Please design the threaded fixing point for the equipment cover on our outdoor robot. Six hold the cover's ends, so we need 720 a year.

The deck is 2.5 mm structural steel with a 9.3 mm hole at each point. The cover's base plate is 2 mm thick with 6 mm holes, and is held by M5 x 10 button-head screws. A soft foam seal lies between the two. Your part must stop the plate at exactly 6.5 mm above the deck's top, however hard the screw is tightened, so that the seal is squeezed the same everywhere.

The hull below is sealed to IP65 and holds electronics. No water may get in past the screw or past your part, even with the screw missing. The deck is painted after all welding. There is at least 30 mm of free depth under it.

A through-threaded insert would leak along the screw, so this is a blind boss, turned from S235 bar and seal-welded to the deck from inside.

The 9 mm nose passes the 9.3 mm hole. Below it a collar of 11 mm bears on the deck's underside. From collar to tip is 9 mm: 2.5 mm of deck and the 6.5 mm that the cover needs. The welder pushes the boss home and the height is right without a gauge. The collar also gives the weld an edge to run round.

The screw reaches 8 mm past the plate, so the M5 thread is 9.5 mm deep. Its drilling goes to 11.9 mm in a boss 15 mm long, which leaves the end closed. Around the thread the nose has 2 mm of wall.

At 720 a year it suits a bar lathe: turn, tap and part off.

The model, in build123d:

```python
"""Shell boss; z = 0 is its tip, 6.5 above the deck's top."""

from build123d import *

DECK_T = 2.5
BOSS_D = 9
BOSS_L = 15
SEAL_GAP = 6.5
COARSE = {3: 0.5, 4: 0.7, 5: 0.8, 6: 1, 8: 1.25, 10: 1.5, 12: 1.75, 16: 2, 20: 2.5}
UNDER = (Align.CENTER, Align.CENTER, Align.MAX)


def half(*corners):
    """The half section of a turned piece, on XZ, from corners (diameter, z) or (diameter, z, chamfer)."""
    points, broken = [Vector(c[0] / 2, 0, c[1]) for c in corners], []
    for k, (p, corner) in enumerate(zip(points, corners)):
        sides = (points[k - 1], points[(k + 1) % len(points)])
        broken += [p + (q - p).normalized() * corner[2] for q in sides] if corner[2:] else [p]
    return Face(Wire.make_polygon(broken))


def holes(places, d, depth=None):
    """Holes along -z of each place: right through, or to a depth."""
    with Locations(*places):
        if depth:
            Cylinder(d / 2, depth, align=UNDER, mode=Mode.SUBTRACT)
        else:
            Hole(d / 2)


def tapped(places, d, depth):
    """Blind coarse threads, drilled three pitches deeper."""
    holes(places, d, depth)
    holes(places, round(d - COARSE[d], 1), depth + 3 * COARSE[d])


proud = SEAL_GAP

seat = -proud - DECK_T
with BuildPart() as boss:
    revolve(half((0, -BOSS_L), (BOSS_D + 2, -BOSS_L, 0.5), (BOSS_D + 2, seat), (BOSS_D, seat), (BOSS_D, 0, 0.3), (0, 0)), Axis.Z)
    tapped([Pos()], 5, 9.5)

result = boss.part
```
